The dust bin of a small robot vacuum drops in from above and lifts out for emptying. The datum is its seat, which is level with its flat underside; forward distances are from the bay's centre.

- The bay is 135.8 × 94.4 mm with round corners. In the middle of its front and rear walls, recesses 18.8 mm wide and 2.7 mm deep make room for the cover's latches. The bin's cover sits on a rim 24 mm up.
- Air enters from the floor, 31 mm below the seat, through a slot in the base: 64.4 × 9 mm with its front edge bowed by 2 mm, centred 38 mm forward, its lower edge 26 mm below the seat.
- Air leaves downwards to a fan, centred 19 mm behind. A foam ring there, 41 to 52 mm across, must be squeezed by a third.
- A 1 mm felt filter, about 42 mm across, lies over the outlet under a snap-on ring.
- The cover has a springing latch at front and rear, which catches 6.5 mm below the rim.
- At least 0.15 l; 50 g of dirt, which must not fall back out.
- Rinsed in water. 200,000 a year.

I mould the bin in PP, which stands rinsing and flexes at its snaps. It fills the bay less 0.9 mm all round, with 1.2 mm walls, and holds about 0.21 l under its cover.

The inlet is part of the bin. A 64 × 8.6 mm nozzle goes down through the slot and ends 27.5 mm below the seat, 3.5 mm off the floor. Inside, it rises 19 mm above the seat as a chimney, so dirt lies around it and can't drop back until the heap reaches its mouth. That happens at about 0.16 l. A chimney of 14 mm would keep back only 0.11 l, which is 0.04 l short of the 0.15 l asked for. The 19 mm leave 5 mm under the cover for the air.

The outlet is a raised sieve 10 mm above the seat, which keeps the felt out of the deepest dirt. A small bead round it holds the filter's ring and is low enough to strip off the mould's core. The flat floor around the outlet presses on the foam.

Two square lugs, 7 mm wide and just under 1 mm proud, give the latches an edge. The outside draws downwards from the rim, where the mould parts.

CAD program (CadQuery, mm):

```python
"""Bin. z = 0 is the floor, so the seat is at z = 31; +y is forward, and the bay's centre is at y = -30."""

import math
import cadquery as cq


def lean(height, degrees):
    return height * math.tan(math.radians(degrees))


DRAFT = 0.6
THIN_WALL = 1.2
BEAD = 0.24
NOZZLE_Y, NOZZLE_W, NOZZLE_D, NOZZLE_BOW, NOZZLE_Z, CHIMNEY_Z = 8, 64, 8.6, 2, 3.5, 50
FAN_AT = (0, -49)
BIN_Y, BIN_W, BIN_D, BIN_CORNER_R, BIN_Z, BIN_TOP_Z = -30, 134, 92.6, 39, 31, 55
LATCH_Z = 48.5
LUG_W, LUG_H = 7, 0.95  # the lugs on the bin that the cover's latches catch under
SIEVE_R = 21.6
SIEVE_Z = 41
SIEVE_BEAD_Z = 37.6
RING_Z = 35.5


def prism(sketch, z0, z1, angle=DRAFT, at=(0, 0)):
    """The sketch at z0, drawn out to z1 and narrowing on the way."""
    return cq.Workplane("XY", origin=(*at, z0)).placeSketch(sketch).extrude(z1 - z0, taper=angle)


def bin_outline(grow=0):
    return cq.Sketch().rect(BIN_W + 2 * grow, BIN_D + 2 * grow).vertices().fillet(BIN_CORNER_R + grow)


def nozzle_outline(grow=0):
    """Straight behind and bowed in front."""
    x, back, front = NOZZLE_W / 2, NOZZLE_Y - NOZZLE_D / 2, NOZZLE_Y + NOZZLE_D / 2
    wire = (
        cq.Workplane("XY")
        .moveTo(-x, front - NOZZLE_BOW)
        .lineTo(-x, back)
        .lineTo(x, back)
        .lineTo(x, front - NOZZLE_BOW)
        .threePointArc((0, front), (-x, front - NOZZLE_BOW))
        .wire()
        .val()
    )
    wire = wire.fillet2D(2.5, wire.Vertices())
    if grow:
        wire = wire.offset2D(grow)[0]
    return cq.Sketch().face(wire)


def sieve_windows(radius):
    r0, r1 = 3, radius + 1
    return (
        cq.Sketch()
        .circle(radius)
        .circle(4, mode="s")
        .parray((r0 + r1) / 2, 0, 360, 6)
        .rect(r1 - r0, 1.4, mode="s")
    )


w, floor_z = THIN_WALL, BIN_Z + THIN_WALL
bin_at = (0, BIN_Y)

bin_ = prism(bin_outline(), BIN_TOP_Z, BIN_Z, 1, bin_at).faces("<Z").edges().fillet(1.2)
bin_ = bin_.union(prism(cq.Sketch().rect(LUG_W, BIN_D + 2 * LUG_H), BIN_TOP_Z, LATCH_Z, at=bin_at))
bin_ = bin_.cut(prism(bin_outline(-w), BIN_TOP_Z, floor_z, 1, bin_at))

# The nozzle reaches down to 3.5 mm off the floor, and goes on upwards as a chimney that keeps back the dirt below its mouth
bin_ = (
    bin_.union(prism(nozzle_outline(), BIN_Z, NOZZLE_Z))
    .union(prism(nozzle_outline(0.1), floor_z, CHIMNEY_Z))
    .cut(prism(nozzle_outline(-1.05), CHIMNEY_Z, NOZZLE_Z))
)

# The outlet is a raised sieve, on which the filter lies
sieve = (
    cq.Workplane("XZ", origin=(*FAN_AT, 0))
    .polyline([
        (0, floor_z), (SIEVE_R + BEAD + 0.1, floor_z), (SIEVE_R + BEAD, RING_Z - 0.5), (SIEVE_R, RING_Z + 0.8),
        (SIEVE_R, SIEVE_BEAD_Z - BEAD), (SIEVE_R + BEAD, SIEVE_BEAD_Z), (SIEVE_R, SIEVE_Z), (0, SIEVE_Z),
    ])
    .close()
    .revolve(360, (0, 0, 0), (0, 1, 0))
)
bore_h = SIEVE_Z - w - BIN_Z
bore = cq.Solid.makeCone(SIEVE_R - w, SIEVE_R - w - lean(bore_h, DRAFT), bore_h, cq.Vector(*FAN_AT, BIN_Z))
bin_ = (
    bin_.union(sieve)
    .cut(cq.Workplane(obj=bore))
    .cut(prism(sieve_windows(SIEVE_R - 2.6), SIEVE_Z - w, SIEVE_Z, 0, FAN_AT))
)

result = bin_
```
